A micro servo hangs by this cover, which also closes its gear room. From the cover's lower face and middle: the mounting plate touches at 1.8 mm, with 2 mm screws at x ±13.85; the housing below is 22.5 x 11.5 mm, and its lip, 21.0 x 10.0 mm outside, rises 0.5 mm into the cover to locate it. An 8 x 2 mm ball bearing, 7.2 mm inside its outer ring, sits at x = 5.5 from 7.7 mm up and pushes sideways with 92 N; its 5 mm shaft leaves through the top. A fixed 1.2 mm pin at x = -0.5 ends at 9.5 mm and pushes with 42 N; the gear on it reaches 6.6 mm. Wheels up to 9.84 mm across turn about the bearing's axis, and up to 9.24 mm about the pin. The output wheel's lug, 1.6 mm wide, 4.8 mm in reach and topping out at 7.5 mm, must be stopped 97 degrees either side of +x against 60 N. Four 1.2 mm thread-forming screws arrive at x ±9.95, y ±4.45 and end at 4.7 mm. A label, 5.1 x 9.3 x 0.1 mm, lies sunk in the top at x = -7.1. Yearly need: 50,000, for damp, dusty places.

Screw threads, stops and the shaft's side load all meet here, so the cover is moulded in PA6 with 30% glass. The stops settle it: their shoulders start at 4.04 mm radius and overlap the lug by 0.76 x 0.9 mm, so 60 N gives 88 MPa, too much for plain damp nylon.

One core forms both the 7.96 mm bearing seat and the pin's 1.2 mm hole, which keeps their spacing true. The seat's shoulder is open to 7.2 mm and bears on the outer ring only. A boss round the pin takes the gear's thrust, 0.05 mm above it.

Side walls are 0.7 mm, which leaves 10.1 mm for the 9.84 mm wheel. Pilots of 0.95 mm, 5.4 mm deep, let the screws form their threads. The tabs are 2.3 mm thick, with 2.2 mm holes open to the tips by 1.2 mm slots; 2.0 mm holes would leave the 2 mm screws no clearance. Small blends ease the feet of tabs and turret.

The model, in FreeCAD:

```python
"""Top cover."""

import math
import FreeCAD as App
import Part
from FreeCAD import Vector

LENGTH, WIDTH, HEIGHT = 22.5, 11.5, 24.6
UPPER_SEAM = 18.3
CORNER_R, EDGE_R, BLEND_R, CHEEK_R, SMALL_R, SEAM_BREAK = 0.9, 0.5, 0.35, 0.25, 0.2, 0.08
DRAFT, RUN_OUT = 0.6, 30  # degrees: of the walls, and of the ends of a blend
WALL, COVER_WALL, DECK, DECK_SUNK = 0.9, 0.7, 0.8, 0.7
DECK_TOP = UPPER_SEAM - DECK_SUNK
LEAD_IN = 0.3
INSIDE_R = 0.35
TAB_SPAN, TAB_UNDER, TAB_THICK = 31.8, 20.1, 2.3
TAB_PITCH, TAB_HOLE, TAB_SLOT = 27.7, 2.2, 1.2  # the holes clear 2 mm screws by 0.2
TURRET_D, TURRET_TOP = 11.3, 27.9
RING_D, RING_TOP = 9.3, 28.8
LOBE_D, PIN_BOSS_D, PIN_BOSS_TOP = 5.7, 2.5, 28.7
TURRET_BORE, LOBE_BORE, SHAFT_HOLE = 9.9, 4.2, 5.4
LABEL_X = -7.1
LABEL_SIZE = (5.1, 9.3)
LABEL_R = 0.7
LABEL_MARGIN, LABEL_SUNK = 0.1, 0.15
SCREW_INSET = 1.3
SCREW_D = 1.2
SCREW_PILOT = 0.95
PILOT_DEPTH = 5.4
COVER_COLUMN_R = 1.2
SCREW_GRID = (LENGTH - 2 * SCREW_INSET, WIDTH - 2 * SCREW_INSET)
MODULE = 0.3
PINION_C_TEETH, OUTPUT_WHEEL_TEETH = 9, 31
FACE_A, FACE_B, FACE_C, FACE_OUTPUT = 0.8, 1.0, 1.4, 2.5
BREAK = 0.1
OUTPUT_X = LENGTH / 2 - WIDTH / 2
PIN_X = OUTPUT_X - MODULE * (PINION_C_TEETH + OUTPUT_WHEEL_TEETH) / 2
DECK_GAP, WHEEL_GAP, OUTPUT_GAP, END_PLAY, OUTPUT_FLOAT = 0.2, 0.45, 0.3, 0.05, 0.1
WHEEL_A_Z = DECK_TOP + DECK_GAP
WHEEL_B_Z = WHEEL_A_Z + FACE_A + WHEEL_GAP
WHEEL_C_Z = WHEEL_B_Z + FACE_B + WHEEL_GAP
OUTPUT_Z = WHEEL_C_Z + FACE_C + OUTPUT_GAP
PINION_C_TOP = OUTPUT_Z + FACE_OUTPUT + 2 * OUTPUT_FLOAT
PIN_D, PIN_LENGTH, PIN_Z, PIN_SEAT_D = 1.2, 12.0, 15.8, 2.6
BEARING_OUTSIDE, BEARING_WIDTH, BEARING_OUTER_LAND = 8.0, 2.0, 7.2
SEAT_PRESS = 0.04
SEAT_ENTRY = 0.04
UPPER_BEARING_Z = RING_TOP - DECK - BEARING_WIDTH
STOP_ANGLE = 97
LUG_WIDTH = 1.6
STOP_GAP = 0.2
UP = Vector(0, 0, 1)


def edges_at(shape, z):
    """The edges whose centre is at height z."""
    return [e for e in shape.Edges if abs(e.CenterOfMass.z - z) < 0.001]


def rounded(corners):
    """A closed wire with square corners, each given as x, y and radius."""
    points = [Vector(x, y, 0) for x, y, r in corners]
    bends = []
    for i, p in enumerate(points):
        r = corners[i][2]
        back = (points[i - 1] - p).normalize()
        ahead = (points[(i + 1) % len(points)] - p).normalize()
        bends.append((p + back * r, p + (back + ahead) * (r * (1 - math.sqrt(0.5))), p + ahead * r))
    edges = []
    for i, (start, middle, end) in enumerate(bends):
        edges.append(Part.LineSegment(bends[i - 1][2], start).toShape())
        if corners[i][2] > 0:
            edges.append(Part.Arc(start, middle, end).toShape())
    return Part.Wire(edges)


def rectangle(length, width, radius=0.0, under=0.0):
    """A rectangle round the origin, so much under size on each side."""
    x, y, r = length / 2 - under, width / 2 - under, max(radius - under, 0.0)
    return rounded([(x, -y, r), (x, y, r), (-x, y, r), (-x, -y, r)])


def drafted(outline, height, angle=DRAFT):
    """A solid that narrows from z = 0 up to its height. The outline is a function of how much it is under size."""
    under = height * math.tan(math.radians(angle))
    return Part.makeLoft([outline(0.0), outline(under).translated(UP * height)], True, True)


def room(wall, column_r, under=0.0, corner_r=INSIDE_R):
    """The inside of a case part: its walls, and a column round each screw."""
    x, y = LENGTH / 2 - wall - under, WIDTH / 2 - wall - under
    column_x = LENGTH / 2 - SCREW_INSET - column_r - under
    column_y = WIDTH / 2 - SCREW_INSET - column_r - under
    r, c = corner_r - under, column_r + under
    return rounded([
        (x, column_y, r), (column_x, column_y, c), (column_x, y, r),
        (-column_x, y, r), (-column_x, column_y, c), (-x, column_y, r),
        (-x, -column_y, r), (-column_x, -column_y, c), (-column_x, -y, r),
        (column_x, -y, r), (column_x, -column_y, c), (x, -column_y, r),
    ])


def drafted_room(wall, column_r, depth):
    """That inside as a core, which narrows from z = 0 up to its depth."""
    core = drafted(lambda under: room(wall, column_r, under), depth)
    return core.makeFillet(SMALL_R, edges_at(core, depth))


def stop_shoulders(height):
    """The two shoulders in the turret that the output gear's lug meets."""
    lobe = LOBE_BORE + 2 * SMALL_R
    lug = Part.makeBox(TURRET_D, LUG_WIDTH, height, Vector(0, -LUG_WIDTH / 2, 0))
    return Part.makeCylinder(TURRET_BORE / 2 + COVER_WALL / 2, height).cut([
        Part.makeCylinder(BEARING_OUTSIDE / 2 + SEAT_ENTRY, height),
        Part.makeBox(TURRET_D, TURRET_D, height, Vector(0, -TURRET_D / 2, 0)),
        *[lug.rotated(Vector(0, 0, 0), UP, side * STOP_ANGLE) for side in (1, -1)],
        Part.makeBox(2 * TURRET_D, lobe, height, Vector(-TURRET_D, -lobe / 2, 0)),
    ])


def blend(section, radius, length, width):
    """The concave blend round the foot of a wall that stands on z = 0. It runs out at the edge of the flat ground, a rectangle."""
    foot = Part.Face(section).extrude(UP * (2 * radius))
    foot = foot.fuse(Part.makeBox(2 * TAB_SPAN, 2 * WIDTH, radius, Vector(-TAB_SPAN, -WIDTH, -radius)))
    foot = foot.makeFillet(radius, [e for e in edges_at(foot, 0) if section.distToShape(e)[0] < 0.001])
    return foot.common(drafted(lambda under: rectangle(length, width, 0.0, under), 1.5 * radius, RUN_OUT))


def tower_outline(under=0.0):
    """The turret and the lobe, so much under size, with a blend in each crease between them."""
    turret_r, lobe_r, crease_r = TURRET_D / 2 - under, LOBE_D / 2 - under, EDGE_R + under
    axis = Vector(OUTPUT_X, 0, 0)
    crease_y = lobe_r + crease_r
    crease = Vector(OUTPUT_X - math.sqrt((turret_r + crease_r) ** 2 - crease_y ** 2), crease_y, 0)
    inward = (axis - crease).normalize()
    at_turret = crease + inward * crease_r
    halfway = crease + (inward + Vector(0, -1, 0)).normalize() * crease_r
    at_lobe = Vector(crease.x, lobe_r, 0)
    lobe_end = Vector(PIN_X, lobe_r, 0)

    def other(p):
        return Vector(p.x, -p.y, 0)

    return Part.Wire([
        Part.Arc(other(at_turret), Vector(OUTPUT_X + turret_r, 0, 0), at_turret).toShape(),
        Part.Arc(at_turret, halfway, at_lobe).toShape(),
        Part.LineSegment(at_lobe, lobe_end).toShape(),
        Part.Arc(lobe_end, Vector(PIN_X - lobe_r, 0, 0), other(lobe_end)).toShape(),
        Part.LineSegment(other(lobe_end), other(at_lobe)).toShape(),
        Part.Arc(other(at_lobe), other(halfway), other(at_turret)).toShape(),
    ])


tab, deck, turret = TAB_UNDER - UPPER_SEAM, HEIGHT - UPPER_SEAM, TURRET_TOP - UPPER_SEAM
ceiling, seat, ring = deck - WALL, UPPER_BEARING_Z - UPPER_SEAM, RING_TOP - UPPER_SEAM
pin_boss, thrust = PIN_BOSS_TOP - UPPER_SEAM, PINION_C_TOP + END_PLAY - UPPER_SEAM
seat_r = (BEARING_OUTSIDE - SEAT_PRESS) / 2
# The end walls blend into the tabs, turret and lobe into the deck, and the ring and the pin's boss into the turret
feet = [
    blend(rectangle(LENGTH - SEAM_BREAK, WIDTH - SEAM_BREAK, CORNER_R), BLEND_R, TAB_SPAN, WIDTH - EDGE_R).translated(Vector(0, 0, tab + TAB_THICK)),
    blend(tower_outline(SEAM_BREAK / 4), BLEND_R, LENGTH - 2 * (EDGE_R + BREAK), WIDTH - 2 * (EDGE_R + BREAK)).translated(Vector(0, 0, deck)),
    *[blend(Part.Wire([Part.makeCircle(d / 2)]), SMALL_R, TURRET_D, TURRET_D).translated(Vector(x, 0, turret)) for x, d in ((OUTPUT_X, RING_D), (PIN_X, PIN_BOSS_D))],
]

tabs = drafted(lambda under: rectangle(TAB_SPAN, WIDTH, CORNER_R, under), TAB_THICK).translated(Vector(0, 0, tab))
tab_hole = Part.makeCylinder(TAB_HOLE / 2, TAB_THICK, Vector(TAB_PITCH / 2, 0, tab))
tab_hole = tab_hole.fuse(Part.makeBox(TAB_SPAN - TAB_PITCH, TAB_SLOT, TAB_THICK, Vector(TAB_PITCH / 2, -TAB_SLOT / 2, tab))).removeSplitter()
tabs = tabs.cut([tab_hole, tab_hole.rotated(Vector(0, 0, 0), UP, 180)])
slot_edges = edges_at(tabs, tab + TAB_THICK / 2)
tabs = tabs.makeFillet(CHEEK_R, [e for e in slot_edges if abs(abs(e.CenterOfMass.y) - TAB_SLOT / 2) < 0.001])
tabs = tabs.makeFillet(SMALL_R, edges_at(tabs, tab + TAB_THICK))

foot_z = deck - EDGE_R - BREAK
tower = drafted(tower_outline, turret - foot_z).translated(Vector(0, 0, foot_z))
tower = tower.makeFillet(EDGE_R, edges_at(tower, turret))
for x, d, top in ((OUTPUT_X, RING_D, ring), (PIN_X, PIN_BOSS_D, pin_boss)):
    boss = Part.makeCylinder(d / 2, top - turret, Vector(x, 0, turret))
    tower = tower.fuse(boss.makeFillet(BLEND_R, edges_at(boss, top)))
tower = tower.removeSplitter()

cover = drafted(lambda under: rectangle(LENGTH, WIDTH, CORNER_R, under), deck - tab).translated(Vector(0, 0, tab))
cover = cover.makeFillet(EDGE_R, edges_at(cover, deck))
cover = cover.fuse(Part.Face(rectangle(LENGTH, WIDTH, CORNER_R)).extrude(UP * tab))
cover = cover.fuse([tabs, tower, *feet]).removeSplitter()
label = rectangle(LABEL_SIZE[0] + 2 * LABEL_MARGIN, LABEL_SIZE[1] + 2 * LABEL_MARGIN, LABEL_R + LABEL_MARGIN)
cover = cover.cut(Part.Face(label).extrude(UP * LABEL_SUNK).translated(Vector(LABEL_X, 0, deck - LABEL_SUNK)))

# The gear room, the turret's bore and the lobe's
cover = cover.cut(drafted_room(COVER_WALL, COVER_COLUMN_R, ceiling))
lobe_r = LOBE_BORE / 2
lobe_bore = Part.Wire([
    Part.Arc(Vector(PIN_X, lobe_r, 0), Vector(PIN_X - lobe_r, 0, 0), Vector(PIN_X, -lobe_r, 0)).toShape(),
    Part.LineSegment(Vector(PIN_X, -lobe_r, 0), Vector(OUTPUT_X, -lobe_r, 0)).toShape(),
    Part.LineSegment(Vector(OUTPUT_X, -lobe_r, 0), Vector(OUTPUT_X, lobe_r, 0)).toShape(),
    Part.LineSegment(Vector(OUTPUT_X, lobe_r, 0), Vector(PIN_X, lobe_r, 0)).toShape(),
])
bore = Part.makeCylinder(TURRET_BORE / 2, seat, Vector(OUTPUT_X, 0, 0))
bore = bore.fuse(Part.Face(lobe_bore).extrude(UP * seat)).removeSplitter()
cover = cover.cut(bore).removeSplitter()

# The stops, and the upper bearing's seat, whose shoulder bears on the outer ring only
stop_z = OUTPUT_Z + FACE_OUTPUT + STOP_GAP - UPPER_SEAM
cover = cover.fuse(stop_shoulders(seat - stop_z).translated(Vector(OUTPUT_X, 0, stop_z))).removeSplitter()
seat_profile = Part.makePolygon([Vector(OUTPUT_X + r, 0, z) for r, z in (
    (0, seat),
    (BEARING_OUTSIDE / 2 + SEAT_ENTRY, seat),
    (seat_r, seat + LEAD_IN),
    (seat_r, seat + BEARING_WIDTH),
    (BEARING_OUTER_LAND / 2, seat + BEARING_WIDTH),
    (BEARING_OUTER_LAND / 2, seat + BEARING_WIDTH + BREAK),
    (SHAFT_HOLE / 2, seat + BEARING_WIDTH + BREAK),
    (SHAFT_HOLE / 2, ring),
    (0, ring),
    (0, seat),
)])
cover = cover.cut(Part.Face(seat_profile).revolve(Vector(OUTPUT_X, 0, 0), UP, 360))

# The boss that takes the gear pin's upper end and gear C's thrust
pin_foot = Vector(PIN_X, 0, thrust)
cover = cover.fuse(Part.makeCylinder(PIN_SEAT_D / 2, seat - thrust, pin_foot)).removeSplitter()
cover = cover.cut(Part.makeCylinder(PIN_D / 2, PIN_Z + PIN_LENGTH + SMALL_R - UPPER_SEAM - thrust, pin_foot))
cover = cover.cut(Part.makeCone(PIN_D / 2 + LEAD_IN, PIN_D / 2, LEAD_IN, pin_foot))

for x in (-SCREW_GRID[0] / 2, SCREW_GRID[0] / 2):
    for y in (-SCREW_GRID[1] / 2, SCREW_GRID[1] / 2):
        cover = cover.cut(Part.makeCylinder(SCREW_PILOT / 2, PILOT_DEPTH, Vector(x, y, 0)))
        cover = cover.cut(Part.makeCone(SCREW_D / 2, SCREW_PILOT / 2, LEAD_IN, Vector(x, y, 0)))

result = cover.removeSplitter()
Part.show(result)
```
